In a bolted line clamp, a rocking cap sits under a bolt that must stay straight. This part goes between the cap and the bolt's flat washer.

- The cap's back is a cylinder of 20.5 mm radius, its centre on the bolt's axis. The arc ends 36° from its middle on one side and 60° on the other.
- The cap rocks beneath the part, bringing it up to 14.9° toward the 36° end or 20.3° toward the 60° end.
- A slot 10.5 mm wide runs across the cap's back, in the direction of rocking. The cap is 27.5 mm long.
- The washer is 20 mm across and must lie flat; the bolt is M10.
- Bolt force: 12.5 kN at most.
- Height is precious: each millimetre takes one from the bolt's thread engagement.
- Assemblers should not be able to fit it the wrong way round.
- It lives outdoors, against aluminium. We need 300,000 a year.

A flat top and a hollow underside of 20.5 mm radius turn the rocking back into a square seat for the washer. The section is constant, so it is extruded in 6061-T6, the cap being aluminium too, then sawn to 23 mm and drilled 11 mm from the flat top.

The section is symmetric, so it fits either way round. It is 20 mm wide to match the washer, and only 3.4 mm thick over the crown, to save thread.

The heels are rounded to 4 mm. This ends the seat 20.8° from the bolt's axis; adding 14.9° of rocking gives 35.7°, just inside the arc's 36° end. With square heels the seat would reach 37.7° and ride off the arc.

The cap's slot leaves two bearing strips, together 12.5 mm wide and about 14.6 mm across: 12,500 N / 182 mm² is 69 MPa, well below the alloy's yield of 240.

The model, in build123d:

```python
"""Pad."""

from build123d import *

CLEARANCE_D = 11  # ISO 273 medium
CROWN, CROWN_R = (0, 11), 20.5  # one arc about a point of the bolt's axis, so that the pad stays square at every tilt
PAD_WIDTH, PAD_LENGTH, PAD_TOP = 20, 23, 34.9
PAD_DEPTH, PAD_SIDE_ANGLE, PAD_EDGE_R, PAD_HEEL_R = 5, 83, 0.4, 4


def pad_section():
    with BuildSketch() as section:
        with Locations((0, PAD_TOP - PAD_DEPTH / 2)):
            Trapezoid(PAD_WIDTH, PAD_DEPTH, PAD_SIDE_ANGLE, rotation=180)
        fillet(section.vertices(), PAD_EDGE_R)
        with Locations(CROWN):
            Circle(CROWN_R, mode=Mode.SUBTRACT)
        fillet(section.vertices().sort_by_distance(CROWN)[:2], PAD_HEEL_R)
    return section.sketch


with BuildPart() as pad:
    with BuildSketch(Plane.XZ):
        add(pad_section())
    extrude(amount=PAD_LENGTH / 2, both=True)
    with Locations((0, 0, PAD_TOP)):
        Hole(CLEARANCE_D / 2)

result = pad.part
```
